Pumps in the base of a machine need air, and now and then a hand. An opening 750 wide and 322 mm high in a 3 mm thick frame gives access, and its panel must come away without tools and lie flush with the frame. Behind it a backing plate reaches 25 mm into the opening on all sides. Magnets of 15 mm sit flush in that plate, 315 mm either side of the opening's centre and 151 mm above and below it. Two snap-in recessed pulls have bodies 103.6 x 45.6 mm. No finger may get through to the pumps. The floor around may be wet. Each machine has two such openings, so 60 panels are needed a year.

Magnets hold it, so the panel must be magnetic steel: S235, 3.04 mm thick to lie flush, laser cut and powder coated.

It weighs about 5.3 kg. I let it stand on the lower edge of the opening, so the magnets only keep it from tipping out. It is therefore 744 x 319 mm, with 3 mm at the top and at each side and none below.

The pull windows, 104 x 46 mm, are 198 mm either side of the middle and 89 mm above it. Pulling there tips the top out first. Under each pull are three slots of 113 x 6 mm. The six give about 40 cm² for air, and at 6 mm they are too narrow for a finger. The cut edges are broken 0.2 mm before coating.

CAD program (CadQuery, mm):

```python
"""End access panel."""

import cadquery as cq

WALL = 3.04
EDGE_BREAK = 0.2  # cut edges that a hand meets; pieces too large to tumble are dressed at the bench
ACCESS_H = 322
END_ACCESS = 750
PULL_W = 116
PULL_H = 58
PULL_V = 89
END_PULL = 198
SLOT_L, SLOT_W, SLOT_ROWS = 113, 6, (9, -30.5, -70)
DOOR_GAP = 3


def grid(us, vs):
    return [(u, v) for u in us for v in vs]


width = END_ACCESS
height = ACCESS_H
t = WALL
edge = EDGE_BREAK
pull_u = END_PULL
pull_v = PULL_V
slot_rows = SLOT_ROWS

windows = (
    cq.Workplane("XY")
    .pushPoints(grid((-pull_u, pull_u), (pull_v,)))
    .rect(PULL_W - 12, PULL_H - 12)
    .extrude(-t)
    .edges("|Z")
    .fillet(2)
)

slots = (
    cq.Workplane("XY")
    .pushPoints(grid((-pull_u, pull_u), slot_rows))
    .slot2D(SLOT_L, SLOT_W)
    .extrude(-t)
)

panel = (
    cq.Workplane("XY")
    .center(0, -DOOR_GAP / 2)
    .rect(width - 2 * DOOR_GAP, height - DOOR_GAP)
    .extrude(-t)
    .edges("|Z")
    .fillet(2)
    .cut(windows)
    .cut(slots)
)

# Where the sheet's two sides meet its outline, windows and slots
panel = panel.faces("|Z").edges().chamfer(edge)

result = panel
```
